- Closes a hand hole in the top of a cast-iron robot forearm. Fitters open it now and then to set toothed belts inside.
- Datum: the hole's centre, on the machined face round it.
- The face is 236 mm across and the hole 190 mm.
- Six M6 threads, 12 mm deep, on a 212 mm circle, the first one on the arm's long axis.
- Free room above the face: 260 mm across and 40 mm high; cables pass over that.
- The space below runs dry and without pressure. Cement dust and hose water must stay out (IP65).
- No load except handling.
- Yearly need: 150.

This is a flat lid on a flat face, so a laser-cut disc of S235 does it, painted like the arm. A casting or a pressed lid would need tooling and gain nothing here.

The disc is 236 mm across, the same as the face, so no ledge holds wet dust. That leaves a sealing band 23 mm wide round the hole. Flange sealant goes on it: the hatch is opened seldom, and sealant needs no groove in either part.

Six 6.6 mm holes sit on the 212 circle, near the middle of the band. The screws are then 106 mm apart, and 4 mm of plate keeps the edge from bowing between them. An M6 x 12 screw still gets 8 mm of thread in the iron. With its head the cover stands 10 mm high, well under the cables.

CAD program (CadQuery, mm):

```python
"""Hatch cover."""

import math
import cadquery as cq

CLEARANCE = {3: 3.4, 4: 4.5, 5: 5.5, 6: 6.6, 8: 9, 10: 11, 12: 13.5, 16: 17.5, 20: 22, 24: 26}


def polar(r, angle):
    return r * math.cos(math.radians(angle)), r * math.sin(math.radians(angle))


def ring(r, count, first=0.0):
    return [polar(r, first + k * 360 / count) for k in range(count)]


HATCH_D = 236
HATCH_T = 4
HATCH_SCREWS = ring(106, 6)


def make_hatch_cover():
    return (
        cq.Workplane("XY")
        .circle(HATCH_D / 2)
        .pushPoints(HATCH_SCREWS)
        .circle(CLEARANCE[6] / 2)
        .extrude(HATCH_T)
    )


result = make_hatch_cover()
```
